- Upright shaft that joins a pinion between two plates to a drive pinion under the floor. All heights are from the floor's upper face.
- Lower plate: -0.5 to 0, hole 2.1 mm.
- Upper plate: 11.5 to 12.0, hole 1.5 mm.
- Upper pinion: bore 1.45 mm, 6.6 to 11.35, put on from the top.
- Drive pinion: bore 1.45 mm, -4.55 to -1.55, put on from below after the plates are closed.
- A wire coil of 1.65 mm bore stands round the shaft from 12.0 to 14.1. Sheet passes over it at about 14.8.
- The wheel axle's top lies at -5.7.
- Torque 3.1 N mm, about 700 rpm, oiled.
- Quantity: 50,000 a year.

Torque hardly matters here: 3.1 N mm on the thinnest loaded section, 1.47 mm, is 5 MPa. What counts is where things stop.

I head the shaft from C10C wire. The 2 mm middle runs in the floor, and an upset collar 3 mm across rests on it. Both ends are extruded thinner and have a knurled seat, 1.47 mm across and 3 mm long, on which a pinion is pressed up to a shoulder. No gauge is needed to set the heights.

Above the upper seat the shaft is 1.4 mm, which is the top pivot. It runs on to 14.2 mm so that the wire coil has a post. Its tip is pointed over the last 0.4 mm, to find its hole as the upper plate is lowered.

The part in FreeCAD (millimetres):

```python
"""Third shaft."""

import FreeCAD as App
import Part
from FreeCAD import Vector

PLAY = 0.1
THIRD_LEVEL = 7.2
PIVOT_D = 1.4
CHAMFER = 0.15
POINT = 0.4
PINION_L = 3
PEEN_H = 0.3
PIN_BORE = 1.45
PIN_TIGHT = 0.02
KNURL_L = 3
SHAFT_D, SHAFT_COLLAR, SHAFT_COLLAR_H = 2, 3, 0.8
SHAFT_FOOT, SHAFT_TOP = -4.55, 14.2
KNURLED_PIN = PIN_BORE + PIN_TIGHT


def spun(corners):
    """A turned piece, from the (radius, z) corners of its half section."""
    points = [Vector(r, 0, z) for r, z in corners]
    section = Part.Face(Part.makePolygon(points + points[:1]))
    return section.revolve(Vector(0, 0, 0), Vector(0, 0, 1), 360)


def pivot_end(d, z, way, lead=CHAMFER):
    """The chamfered end of a pivot, from the axis outward."""
    return [(0, z), (d / 2 - lead, z), (d / 2, z + way * lead)]


DRIVE_STOP, PINION_STOP = SHAFT_FOOT + PINION_L, THIRD_LEVEL - 2 * PEEN_H
SHAFT_PROFILE = [*pivot_end(KNURLED_PIN, SHAFT_FOOT, 1, 2 * CHAMFER), (KNURLED_PIN / 2, DRIVE_STOP), (SHAFT_D / 2 - CHAMFER / 2, DRIVE_STOP), (SHAFT_D / 2, DRIVE_STOP + CHAMFER),
                 (SHAFT_D / 2, PLAY / 2), (SHAFT_COLLAR / 2, PLAY / 2), (SHAFT_COLLAR / 2, PLAY / 2 + SHAFT_COLLAR_H), (SHAFT_D / 2, PLAY / 2 + SHAFT_COLLAR_H),
                 (SHAFT_D / 2, PINION_STOP), (KNURLED_PIN / 2, PINION_STOP), (KNURLED_PIN / 2, PINION_STOP + KNURL_L), (PIVOT_D / 2, PINION_STOP + KNURL_L + CHAMFER),
                 *pivot_end(PIVOT_D, SHAFT_TOP, -1, POINT)[::-1]]

shaft = spun(SHAFT_PROFILE)
collar_rims = [e for e in shaft.Edges
               if isinstance(e.Curve, Part.Circle) and abs(e.Curve.Radius - SHAFT_COLLAR / 2) < 1e-6]
shaft = shaft.makeFillet(0.3, collar_rims)

result = shaft
Part.show(result)
```
